- This hook links the lever of a toggle latch to the door of a sandblast cabinet, and pulls the door onto its seal.
- Heights are from the front panel; distances run toward the door from the hook's own pin, with the latch shut.
- Hook pin: a 4 mm rivet at height 5.5 mm, between lever cheeks 21 mm apart.
- Lever's pivot: another 4 mm rivet, at 16 mm and height 10.5 mm. The hook must pass over it.
- Door lip: an upright steel edge 1.5 mm thick and 11 mm high. The hook pulls on its far face, at 72 mm.
- Load: 100 N shut, about 130 N as the lever passes dead centre.
- Motion: turns 135 degrees on its pin to swing clear of the lip.
- Sharp dust, no oil. 3,000 a year.

With the latch shut, the pull runs straight from the pin to the lip at height 5.5 mm, 3 mm under the pivot rivet. But at dead centre it runs through the lever's pivot. The hook has to arch over it, and that detour decides its thickness.

Its flat runs with the underside at 13.5 mm, 1 mm above the pivot rivet and 2.5 mm above the lip. The middle of the sheet is then 9 mm off the line of pull. In 2 mm sheet, 19 mm wide, this gives 130 × 9 / (19 × 2² / 6) = 92 MPa. Soft steel yields at 140 MPa or more. At 1.5 mm the stress would be about 160 MPa and the hook could straighten.

It is laser cut from DC01, bent and zinc plated. One end slopes down at 45 degrees and curls into an eye of 4.3 mm bore, so no separate bush or weld is needed. The other end turns down 13 mm and overlaps the lip by 8.5 mm. The width leaves 1 mm to each lever cheek.

CAD program (FreeCAD, mm):

```python
"""Latch hook.

x runs toward the door from the lever's pivot, so the hook pin is at x = -16.
z = 0 is the hook's outer face, 15.5 mm above the front panel.
"""

import FreeCAD as App
import Part
from FreeCAD import Vector
from math import radians, sin, cos

HEAVY, STRIP = 1.5, 2
DOOR_IN = 435.5
LATCH_X = 381
LATCH_PIN = 4
THROW = 16
HOOK_PIN_H = 5.5
HOOK_W, HOOK_H, HOOK_TIP = 19, 15.5, 13

eye, half = LATCH_PIN / 2 + 0.15, HOOK_W / 2
drop = HOOK_H - 2 * STRIP - HOOK_PIN_H
x0 = drop - THROW + (STRIP - eye) / sin(radians(45))
x1 = DOOR_IN + HEAVY - STRIP - LATCH_X


def arc(x, z, r, start, end):
    """An arc about (x, z) on the hook's side, angles from +x toward +z."""
    angles = [radians(k) for k in (start, (start + end) / 2, end)]
    return Part.Arc(*[Vector(x + r * cos(k), -half, z + r * sin(k)) for k in angles]).toShape()


# Bends from the tip to the eye: centre, inner radius, start and end angle
bends = [
    (x1, -2 * STRIP, STRIP, 0, 90),
    (x0, -2 * STRIP, STRIP, 90, 135),
    (-THROW, HOOK_PIN_H - HOOK_H, eye, 135, 405),
]
outer = [arc(x, z, r + STRIP, start, end) for x, z, r, start, end in bends]
inner = [arc(x, z, r, end, start) for x, z, r, start, end in reversed(bends)]

# The strip's section, closed by straight lines between the arcs
edges = []
point = Vector(x1 + 2 * STRIP, -half, -HOOK_TIP)
for bend in outer + inner:
    edges += [Part.makeLine(point, bend.valueAt(bend.FirstParameter)), bend]
    point = bend.valueAt(bend.LastParameter)
tip = [point, Vector(x1 + STRIP, -half, -HOOK_TIP), Vector(x1 + 2 * STRIP, -half, -HOOK_TIP)]
edges += [Part.makeLine(tip[0], tip[1]), Part.makeLine(tip[1], tip[2])]

hook = Part.Face(Part.Wire(edges)).extrude(Vector(0, HOOK_W, 0))

# Rounded corners of the tip
corners = [
    e for e in hook.Edges
    if e.CenterOfMass.x > x1
    and abs(e.CenterOfMass.z + HOOK_TIP) < 1e-3
    and abs(abs(e.CenterOfMass.y) - half) < 1e-3
]
hook = hook.makeFillet(2, corners)

result = hook
Part.show(result)
```
